Adapter between a micro servo and a toy arm. On one side is the servo's output: a 4.8 mm spline with 20 teeth that stands 3.2 mm out of the case. On the other is an arm whose bore fits the common toy cross axle, 4.8 mm across with 1.8 mm ribs.

Taking the face of the servo's case as zero, a 0.6 mm card layer lies at 8.3 mm, the plastic arm from 8.9 to 12.1 mm, and a second card layer reaches 12.7 mm. Both layers have 5 mm holes and should be held in line too. Nothing may rub on the case.

The factory fits the adapter for good; the child pushes the arm on and off many times. The servo stalls at 0.16 N m. We need 50,000 a year.

Two standard interfaces set both ends, so the design is a round socket that turns into a cross stub. Acetal is tough enough for a tight spline and slides well in the arm's bore.

The socket is 7.8 mm across, which leaves 1.5 mm round the spline. It starts 0.5 mm off the servo's case and takes 2.7 mm of spline, 0.09 mm tight, so it needs no screw.

The stub is 9 mm long and ends 14.1 mm from the case, past the second card layer. Its section is exact only over 3 mm within the arm. Towards the socket it grows slightly, as draft; beyond the arm it shrinks faster, which gives a lead-in for the child. The round tips leave each rib a flank 1.32 mm wide. At stall each of the four ribs takes 160 / (4 x 1.56) = 25.6 N on about 4 mm², or 6.4 MPa.

The injection mould parts at the socket's mouth, and its core carries the splined pin.

The part in CadQuery (millimetres):

```python
"""Servo hub. A splined socket with a cross stub. z = 0 is the socket's mouth, 0.5 mm off the servo's case."""

import math
import cadquery as cq

TIGHT = 0.09
DRAFT = 1
CROSS_D, CROSS_RIB = 4.8, 1.8    # toy cross axle standard
CARD = 0.6
TOWER_X = 38
HOLDER_H = 23
SERVO_ABOVE = 6.7
SERVO_BOSS = 4
SPLINE_D, SPLINE_L, SPLINE_TEETH = 4.8, 3.2, 20
HUB_D, HUB_L, HUB_GAP, STUB_L = 7.8, 4.6, 0.5, 9
HUB_FROM = TOWER_X + HOLDER_H + SERVO_ABOVE + SERVO_BOSS + HUB_GAP
CLAW_X = 80
ARM_T = 3.2

SLOPE = math.tan(math.radians(DRAFT))


def cross(plane, less=0.0):
    """Section of the cross axle, or of a bore for it."""
    r, h = (CROSS_D - less) / 2, (CROSS_RIB - less) / 2
    a = math.sqrt(r**2 - h**2)
    return (
        plane.moveTo(a, -h)
        .threePointArc((r, 0), (a, h))
        .lineTo(h, h)
        .lineTo(h, a)
        .threePointArc((0, r), (-h, a))
        .lineTo(-h, h)
        .lineTo(-a, h)
        .threePointArc((-r, 0), (-a, -h))
        .lineTo(-h, -h)
        .lineTo(-h, -a)
        .threePointArc((0, -r), (h, -a))
        .lineTo(h, -h)
        .close()
    )


def drafted_cross(seat, end, less=0.0, grows=1):
    """A length of cross section that leaves a gripping seat with draft."""
    more = 1.2 * abs(end - seat) * SLOPE * grows
    first = cross(cq.Workplane("XY", origin=(0, 0, seat)), less)
    return cross(first.workplane(offset=end - seat), less - more).loft(ruled=True)


def turned(profile):
    """A half section (r, z) revolved about z."""
    return cq.Workplane("XZ").polyline(profile).close().revolve(360, (0, 0, 0), (0, 1, 0))


def spline(less=0.0):
    points = []
    for k in range(2 * SPLINE_TEETH):
        radius, angle = (SPLINE_D - less) / 2 - 0.2 * (k % 2), math.pi * k / SPLINE_TEETH
        points.append((radius * math.cos(angle), radius * math.sin(angle)))
    return cq.Workplane("XY").polyline(points).close()


r, seat = HUB_D / 2, CLAW_X + CARD - HUB_FROM
hub = (
    turned([(0, 0), (r, 0), (r - 0.06, HUB_L - 0.6), (r - 0.6, HUB_L), (0, HUB_L)])
    .union(drafted_cross(seat, HUB_L))
    .union(cross(cq.Workplane("XY", origin=(0, 0, seat))).extrude(ARM_T - 0.2))
    .union(drafted_cross(seat + ARM_T - 0.2, HUB_L + STUB_L, grows=-6))
    .cut(spline(TIGHT).extrude(SPLINE_L - HUB_GAP))
)

result = hub
```
